A small single-phase motor starts in a fixed direction because the flux in one part of each pole is delayed. This part does the delaying: it carries an induced current round a tooth of the pole.

1. The tooth is 50 mm long. Its neck is 9 mm wide and 1.9 mm high.
2. Lips at the bore side widen the tooth to 10 mm; they must hold the part for good.
3. Grooves beside the neck reach at least 7.65 mm from the tooth's centreline.
4. Beyond the tooth's ends, stay between 26.3 mm (the bore) and 30.5 mm (the coils) from the motor axis. The neck starts 26.7 mm from it.
5. Resistance as low as the room allows, with no joint that can work loose.
6. Surroundings up to 130 °C.
7. Four to a motor, 40,000 a year.

The current needs a closed path of low resistance, so the ring is blanked whole from copper strip, with no seam to braze. At 40,000 a year a die pays.

The strip is 1.9 mm thick and fills the height of the neck. The legs are 2.4 mm wide. That width comes from fitting: the blank is spread until its eye clears the 10 mm lips, and its legs then reach 5 + 2.4 = 7.4 mm from the centreline, inside the 7.65 mm groove. Crimped back to a 9 mm eye, each leg lies 0.5 mm under its lip and cannot come out toward the rotor.

The eye is 52.2 mm long, 1.1 mm clear of the tooth at each end. Corners are rounded, 0.8 mm inside and 2 mm outside.

CAD program (FreeCAD, mm):

```python
"""Shading ring. As crimped under the lips of its tooth; the blank is spread to pass over them.

x runs along the tooth, from its middle. z = 0 is the face toward the bore, 26.7 mm from the motor axis; z points away from the axis.
"""

import FreeCAD as App
import Part
from FreeCAD import Vector

STACK = 50
SHADE_T = 1.9
SHADE_W = 2.4
SHADED = 10
SHADE_LIP = 0.5
SHADE_EYE = (STACK + 2.2, SHADED - 2 * SHADE_LIP)
spread = 0


def rounded_block(length, width, radius):
    block = Part.makeBox(length, width, SHADE_T, Vector(-length / 2, -width / 2, 0))
    uprights = [e for e in block.Edges if abs(e.CenterOfMass.z - SHADE_T / 2) < 1e-6]
    return block.makeFillet(radius, uprights)


eye = (SHADE_EYE[0] - spread, SHADE_EYE[1] + spread)
outer = rounded_block(*(size + 2 * SHADE_W for size in eye), 2)
ring = outer.cut(rounded_block(*eye, 0.8))

result = ring
Part.show(result)
```
